The first reduction of a small gearmotor must turn the drive through 90 degrees and slow it by 3, from a motor pinion with 8 teeth of module 0.5, 5.2 mm across and 3.1 mm at the roots, whose axis lies in the case's seam and points at this gear's fixed 1.5 mm pin, reaching from 9.25 to 5.25 mm from it. From the seam, the case floor is at -8.2 mm and the next gear on the pin starts at 2.9 mm; a 30-tooth gear (shift -0.2) from -6.7 to -5 mm, on an axis 11.25 mm away, is to run at half this gear's speed, and above it a collar leaves 6.85 mm of radius. The gear turns at 3,200 rpm with about 1.2 N on the first mesh and 1.8 N on the second, and 8,000 are needed yearly.

A straight pinion can drive a gear with teeth on its face, which needs no bevel pinion on the motor. Three times 8 gives 24 teeth. I mould them in acetal with the 15-tooth spur pinion below the disc.

The tooth spacing matches the pinion's only near a radius of 6 mm. So the teeth are short, from 5.7 to 6.55 mm, and change width along their length. Their tips reach 0.95 mm into the pinion's teeth and leave 0.1 mm at the pinion's root.

These are the heights as drawn, with the gear 0.05 mm above the case floor. The pinion pushes the gear away, down onto the floor, where the tips reach 0.9 mm and leave 0.15 mm. The disc is 13.2 mm across and clears the collar by 0.25 mm.

A post above the disc, 4.4 mm across at its foot, passes the end of the motor's pinion and holds up the next gear, with 0.15 mm of play as drawn and 0.2 mm with this gear on the floor. The bore is 1.7 mm.

The part in CadQuery (millimetres):

```python
"""Crown gear."""

from math import acos, cos, pi, radians, sin, tan
import cadquery as cq

DRAFT = 1
FRAME_GAP = 19
CASE_H = FRAME_GAP / 2
CASE_FLOOR = 1.3
ROOM_H = CASE_H - CASE_FLOOR
MODULE, PRESSURE, BACKLASH, RUN = 0.5, 20, 0.06, 0.2
CROWN_TEETH = 24
SMALL_TEETH = 15
SHIFT = 0.2
GEAR_PIN_D = 1.5
END_PLAY = 0.15
CROWN_FOOT = 0.05 - ROOM_H  # drawn 0.05 above the case's floor, onto which the pinion presses the gear
CROWN_BACK, CROWN_ROOT, CROWN_TIP, CROWN_FACE = -4.4, -2.85, -1.65, (5.7, 6.6)
CROWN_INNER, CROWN_OUTER = (0.9, 0.4), (1.5, 0.28)  # a tooth's width at root and tip
THIRD_FOOT = 2.9
THRUST_D = 4.4


def polar(r, angle):
    return r * cos(angle), r * sin(angle)


def gear_outline(plane, teeth, shift=0):
    """Involute teeth, the first on +x."""
    alpha, pitch_r = radians(PRESSURE), MODULE * teeth / 2
    base, root, tip = pitch_r * cos(alpha), pitch_r + MODULE * (shift - 1.25), pitch_r + MODULE * (shift + 1)
    involute = lambda a: tan(a) - a
    half = lambda r: (MODULE * (pi / 2 + 2 * shift * tan(alpha)) - BACKLASH) / (2 * pitch_r) + involute(alpha) - involute(acos(min(base / r, 1)))
    radii = (root, (max(root, base) + tip) / 2, tip)
    outline = plane
    for k in range(teeth):
        a = 2 * pi * k / teeth
        rise, fall = [polar(r, a - half(r)) for r in radii], [polar(r, a + half(r)) for r in radii[::-1]]
        outline = outline.lineTo(*rise[0]) if k else outline.moveTo(*rise[0])
        outline = outline.threePointArc(*rise[1:]).lineTo(*fall[0]).threePointArc(*fall[1:])
    return outline.close()


def tooth_section(r, root_w, tip_w):
    points = [(r, -root_w / 2, CROWN_ROOT), (r, root_w / 2, CROWN_ROOT), (r, tip_w / 2, CROWN_TIP), (r, -tip_w / 2, CROWN_TIP)]
    return cq.Wire.makePolygon([cq.Vector(*p) for p in points], close=True)


tooth = cq.Workplane(obj=cq.Solid.makeLoft([tooth_section(CROWN_FACE[0], *CROWN_INNER), tooth_section(CROWN_FACE[1] - 0.05, *CROWN_OUTER)], True))

pinion = gear_outline(cq.Workplane("XY", origin=(0, 0, CROWN_FOOT)), SMALL_TEETH, SHIFT).extrude(CROWN_BACK - CROWN_FOOT)
disc = cq.Workplane("XY", origin=(0, 0, CROWN_BACK)).circle(CROWN_FACE[1]).extrude(CROWN_ROOT - CROWN_BACK)
thrust = (
    cq.Workplane("XY", origin=(0, 0, CROWN_ROOT))
    .circle(THRUST_D / 2)
    .extrude(THIRD_FOOT - END_PLAY - CROWN_ROOT, taper=DRAFT)
)

gear = pinion.union(disc).union(thrust)
for k in range(CROWN_TEETH):
    gear = gear.union(tooth.rotate((0, 0, 0), (0, 0, 1), 360 * k / CROWN_TEETH))

result = gear.faces("<Z").workplane(origin=(0, 0, 0)).hole(GEAR_PIN_D + RUN)
```
